- It passes the output of a robot's wrist gear to the next link. Datum: the link's face, plus towards the gear.
- Link: 68 mm H7 bore, 9 mm deep, ending on a ledge open to 53 mm. Twelve countersunk holes for radial M3 × 10 screws lie at −5.5 mm. The ledge has a 3.2 mm hole for a 3 mm pin, 30.25 mm from the axis.
- Gear: its face is at +7 mm, with a 50 mm rim to centre on. Eight M3 threads on a 44 mm circle start 6 mm behind the face, 5 mm deep.
- The motor shaft's end, with a 20 mm clip, turns inside the gear and reaches down to +5 mm.
- A cable tube with a 10 mm end is bonded in the centre.
- A rubber seal needs a 68 mm seat from 0 to +4 mm. The gear's housing starts at +2 mm, with a 70 mm bore.
- Peak torque 36 N m, both ways.
- 1,000 a year.

The link is screwed on from outside, so this flange has to be a spigot with threads in its rim. I turn it from 7075-T6 bar in two set-ups. The strong alloy suits short M3 threads that are undone for service. It is anodised.

The spigot is 68 mm, h7, and stops on the link's ledge. Its rim is 7.5 mm thick. At 36 N m each radial screw takes 36 / (0.034 × 12) = 88 N. A reamed hole in the end face holds the pin that sets the angle.

On the gear's side a 50 mm recess, 1.5 mm deep, centres the flange on the gear's rim. The eight gear screws pass through counterbored holes, with 6 mm of metal under their heads. A second recess, 37 mm across, leaves 1.5 mm below the motor shaft's end. The web that remains is 6 mm thick, which is also the length of the cable tube's bonded seat.

Past the seal's seat the outside tapers to 56 mm, clear of the housing.

The model, in build123d:

```python
"""Small output flange. The link's face lies at z = -63, and +Z points towards the gear."""

from math import cos, degrees, dist, radians, sin, tan
from types import SimpleNamespace
from build123d import *

LARGE = SimpleNamespace(
    name="Large", r=60, face_z=-75, branch=76, rim_z=37, lid_top_z=90.5, lid_edge=7, panel=64, pillar_r=51,
    wall=4, cap_t=2.5, gear_r=55, ledge_z=(-24, -17), pad=44,
    flange_top_z=-65, floor_z=-78, spigot=11, relief_r=33, relief_z=-73,
    spline_r=42.5, spline_z=(-67, -57), spline_holes_r=38.5, spline_screws=16, gear_screw=4, spline_screw=25, spline_head_z=-76,
    cup_r=31.2, race_r=42, race_z=(-56, -36), roller=3.5, out_seal=(4, 4), hat_t=3,
    housing_screws=12, housing_screw=40, shield_t=4, boss_r=26, boss_z=-45, in_seal=(20, 5),
    stator_r=35, stator_z=(-26, 15), stack_z=(-20, 10), gap_r=22, carrier_r=39, carrier_top_z=26,
    bearing=(15, 21, 7, 17), tube_bearing=(10, 13.5, 4, 11),  # radii of bore and outside, width, radius of the inner ring
    front_bearing_z=-37, rotor_seat_r=16, lead=3.5, lead_slot=10,
    end_r=14, flat=13, shaft_bore_r=11.5, cam_z=(-66, -54), circlip=(13.3, 1.5, 17),  # DIN 471
    tube_r=11, tube_bore_r=9, brake_r=34, brake_t=14, brake_holes_r=29.5, brake_screw=30,
    encoder_r=22, encoder_t=3.5, ring_gauge=1, window=36, post_y=29.5, pillars=(80, 17),
    board_r=55, board_hole_r=14.5, harness=6, riser=(37, -30), plug_r=46, ribbon_r=49,
    centre_at=270, loop=0, loop_rise=0, fan=9,  # the centre harness: where it heads, how far it then turns and sinks; the cores' way from tie to plug
    notch_at=324, notch_r=36, notch=24,  # the neighbour's plug comes up through this notch in the board
    link_plug=(21.7, 20, 7.4), latch=3.1, motor_plug=(28.5, 13, 24),  # across, along, high
    peg=3, pegs=(-5.35, 5.35), peg_at=1.7,  # Molex Micro-Fit socket, from the middle of the mated pair
    motor_pins=(7.49, 3.18, 3, 2), motor_pin=1.8,  # Molex Sabre: pitches and counts
)
SMALL = SimpleNamespace(
    name="Small", r=40, face_z=-63, branch=60, rim_z=28, lid_top_z=70.5, lid_edge=5.5, panel=40, pillar_r=32,
    wall=3.5, cap_t=2, gear_r=35, ledge_z=(-20, -11), pad=None,
    flange_top_z=-54.5, floor_z=-65.5, spigot=9, relief_r=18.5, relief_z=-59.5,
    spline_r=25, spline_z=(-56, -50), spline_holes_r=22, spline_screws=8, gear_screw=3, spline_screw=16, spline_head_z=-62,
    cup_r=17.3, race_r=24.5, race_z=(-49, -34), roller=2.5, out_seal=(3, 3), hat_t=2.5,
    housing_screws=8, housing_screw=35, shield_t=4, boss_r=15.5, boss_z=-38, in_seal=(12, 4),
    stator_r=25, stator_z=(-20, 8), stack_z=(-14, 2), gap_r=15, carrier_r=27.5, carrier_top_z=17,
    bearing=(8.5, 13, 5, 10), tube_bearing=(5, 7.5, 4, 5.8),  # radii of bore and outside, width, radius of the inner ring
    front_bearing_z=-32, rotor_seat_r=9.5, lead=2, lead_slot=8,
    end_r=8, flat=7.4, shaft_bore_r=6.5, cam_z=(-55.5, -47), circlip=(7.6, 1, 10),  # DIN 471
    tube_r=6, tube_bore_r=4, brake_r=23, brake_t=11, brake_holes_r=19.5, brake_screw=25,
    encoder_r=15, encoder_t=3, ring_gauge=0.5, window=24, post_y=None, pillars=(55, 16),
    board_r=36, board_hole_r=7.5, harness=3.5, riser=(22.5, -22.5), plug_r=31, ribbon_r=31,
    centre_at=150, loop=180, loop_rise=5, fan=6,
    notch_at=320, notch_r=25.5, notch=12,
    link_plug=(11, 21.5, 7.3), latch=2.2, motor_plug=(12.7, 6, 17),  # across, along, high
    peg=1.7, pegs=(-3.75, 3.75), peg_at=0,  # Molex Nano-Fit socket, from the middle of the mated pair
    motor_pins=(3, 0, 3, 1), motor_pin=1,  # Molex Micro-Fit: pitches and counts
)
SLANT = 25  # of the seam between housing and cap
SEAM = 2
SPIGOT_SLIP = 0.01
LEAD_IN, EDGE = 0.5, 0.3  # chamfers
SPIGOT_WALL, STOP_T, SPLINE_RIM = 7.5, 3, 3  # wall of a spigot with radial screws; the ledge that an output flange stops on; its rim round the circular spline
DOWEL = (3, 10)
DOWEL_ROOM = 0.5
HEAD_ROOM = 0.5
GASKET_T, LIGHT_T, SQUEEZE, LIGHT_SQUEEZE = 2, 3, 0.6, 0.3  # closed-cell foam; soft silicone
BORE_RING_AT = 0.8
BORE_TRACK = 0.1
CAP_DRAFT = 0.7
BRACKET_T, BRACKET_WALL, BRACKET_PILOT, BOARD_T = 5, 1.5, 5, 1.6
PAD_T, PAD_SQUEEZE = 1.5, 0.3  # gap pad under the large board's bridges
READ_GAP = 0.5
MOTOR_LEAD_AT = 102
THERMISTOR = (2, 6)  # bonded to the end turns, beside the motor's leads
CUFF_LENGTH = 4
CLEAR = {2: 2.4, 3: 3.4, 4: 4.5, 5: 5.5, 8: 9}
CAP_HEAD = {2: (3.8, 1.5), 3: (5.5, 2.5), 4: (7, 3), 5: (8.5, 4), 8: (13, 6)}  # ISO 4762: head, key
for s in (LARGE, SMALL):
    s.end_z = s.face_z + SEAM
    s.branch_r = s.r - 0.1
    s.room_r = s.r - s.wall
    s.seat_r = s.pillar_r + (s.gear_screw + 4.6) / 2  # spot face under the pillars
    s.ledge_r = s.carrier_r + 1
    s.flange_r = s.gear_r - 1
    s.mouth_r, s.dowel_r = s.flange_r - SPIGOT_WALL, s.flange_r - SPIGOT_WALL / 2
    s.ring_t, s.tip_z = s.spigot + STOP_T, s.face_z - s.spigot
    s.dowel_z = s.tip_z - STOP_T + DOWEL_ROOM
    s.shield_z = s.race_z[1] + s.hat_t
    s.carrier_z = s.shield_z + s.shield_t
    s.rear_bearing_z = s.stator_z[1] + 1
    s.shaft_z = s.cam_z[0] - s.circlip[1] - 1.5
    s.bore_ring_z, s.track_r = s.shaft_z + BORE_RING_AT, s.shaft_bore_r + BORE_TRACK
    s.lead_r = s.stator_r - s.lead / 2 - 0.5
    s.thermistor_at = MOTOR_LEAD_AT + degrees((s.lead + THERMISTOR[0] + 0.4) / 2 / s.lead_r)
    s.brake_top_z = s.carrier_top_z + s.brake_t
    s.motor_ring_z = s.brake_top_z + s.ring_gauge
    s.shaft_top_z = s.motor_ring_z + s.encoder_t - 1.5
    s.bracket_z = s.motor_ring_z + s.encoder_t + READ_GAP
    s.bracket_top_z = s.bracket_z + BRACKET_T
    s.bracket_r, s.pilot_r, s.pilot_z = s.carrier_r - BRACKET_WALL, s.carrier_r - 2 * BRACKET_WALL, s.carrier_top_z - BRACKET_PILOT
    s.output_ring_z = s.bracket_top_z + READ_GAP
    s.tube_top_z, s.tube_seat_r = s.output_ring_z + s.encoder_t, s.tube_bearing[0]
    s.head_r, s.head_screw_r = s.encoder_r + 1, s.encoder_r + 3
    s.board_z = s.ledge_z[1] + s.pillars[0]
    s.post_z = s.board_z - PAD_T + PAD_SQUEEZE
    s.lid_z = s.board_z + BOARD_T + s.pillars[1]
    s.light_z = s.lid_z - LIGHT_T + LIGHT_SQUEEZE
    s.cap_rim_z = s.rim_z + (GASKET_T - SQUEEZE) / cos(radians(SLANT))
    s.cap_low_z = s.cap_rim_z - s.r * tan(radians(SLANT))
    s.lid_r = round(s.r - (s.light_z - s.cap_low_z) * tan(radians(CAP_DRAFT)), 1)
    s.window_r = s.pillar_r - 6.5
    s.light_r = s.window_r - 0.5
    s.bend = 3.2 * s.harness
    s.plug_y = CUFF_LENGTH + s.fan + s.link_plug[1] / 2
ARM_JOINT = SimpleNamespace(r=LARGE.branch_r, at=78, band=11, fit_r=54, screw=(4, 12), screws=16)
WRIST_JOINT = SimpleNamespace(r=40, at=65, band=9, fit_r=36, screw=(3, 10), screws=12)
BAND_RIM = 1
for s, like in ((LARGE, ARM_JOINT), (SMALL, WRIST_JOINT)):
    s.coupling = SimpleNamespace(r=like.r, band=like.band, inset=BAND_RIM + like.band / 2, fit_r=s.flange_r, screw=like.screw, screws=like.screws)
HANGING = (Align.CENTER, Align.CENTER, Align.MAX)


def polar(r, angle):
    return r * cos(radians(angle)), r * sin(radians(angle))


def circle_of(r, count, start=0):
    return [polar(r, start + 360 * k / count) for k in range(count)]


def chamfered(points):
    """A closed outline; a point with a third value is a corner chamfered by so much."""
    out = []
    for before, point, after in zip(points[-1:] + points, points, points[1:] + points):
        here = point[:2]
        if len(point) == 2:
            out.append(here)
        else:
            out += [tuple(a + (b - a) * point[2] / dist(here, other[:2]) for a, b in zip(here, other)) for other in (before, after)]
    return out


def section(points):
    """The half section (r, z) of a round piece, ready to revolve about Z."""
    return Plane.XZ * Face(Wire.make_polygon(chamfered(points)))


def holes(plane, points, d, depth):
    """Holes into the piece in hand, from a plane whose normal points out of it."""
    with Locations(plane), Locations(*points):
        Cylinder(d / 2, depth, align=HANGING, mode=Mode.SUBTRACT)


def reamed(plane, points, d, depth):
    holes(plane, points, d, depth)
    holes(plane, points, d - 0.2, depth + 1)


def up(z):
    return Plane.XY.offset(z)


def down(z):
    return Plane(origin=(0, 0, z), x_dir=(1, 0, 0), z_dir=(0, 0, -1))


def across(x):
    """The plane square to a branch or tube; its own X is the piece's Z."""
    return Plane(origin=(x, 0, 0), x_dir=(0, 0, 1), z_dir=(1, 0, 0))


def radial(plane, r, count):
    """Planes round an axis, each looking outward at radius r."""
    return [Plane(plane.location * Rot(0, 0, 360 * (k + 0.5) / count) * across(r).location) for k in range(count)]


def spline_holes(s):
    return circle_of(s.spline_holes_r, s.spline_screws)


def radial_threads(joint, plane):
    with Locations(*radial(plane, joint.fit_r, joint.screws)):
        Cylinder(joint.screw[0] / 2, SPIGOT_WALL + 3, align=HANGING, mode=Mode.SUBTRACT)


def spline_seat(s):
    """The gear's side of an output flange: the pilot of the circular spline, room for the wave generator, and the cable tube's seat."""
    return [(s.spline_r, s.flange_top_z, EDGE), (s.spline_r, s.spline_z[0]), (s.relief_r, s.spline_z[0]), (s.relief_r, s.relief_z), (s.tube_seat_r, s.relief_z, EDGE)]


def flange_back(s, r):
    """Behind the seam seal, a flange tapers to its rim round the spline."""
    return [(r, s.end_z + 2), (s.spline_r + SPLINE_RIM, s.flange_top_z)]


def spline_bores(s, low):
    """For the screws that hold a flange to the gear, from its face at low."""
    holes(down(low), spline_holes(s), CLEAR[s.gear_screw], s.spline_z[0] - low)
    holes(down(low), spline_holes(s), CAP_HEAD[s.gear_screw][0] + HEAD_ROOM, s.spline_head_z - low)


def output_flange_section(s):
    r = s.flange_r - SPIGOT_SLIP
    return [(s.tube_seat_r, s.floor_z, EDGE), (s.mouth_r, s.floor_z), (s.mouth_r, s.tip_z, LEAD_IN), (r, s.tip_z, LEAD_IN), *flange_back(s, r), *spline_seat(s)]


s = SMALL

with BuildPart() as part:
    revolve(section(output_flange_section(s)), Axis.Z)
    spline_bores(s, s.floor_z)
    radial_threads(s.coupling, up(s.face_z - s.coupling.inset))
    reamed(down(s.tip_z), [(s.dowel_r, 0)], DOWEL[0], s.dowel_z + DOWEL[1] - s.tip_z)

result = part.part
```
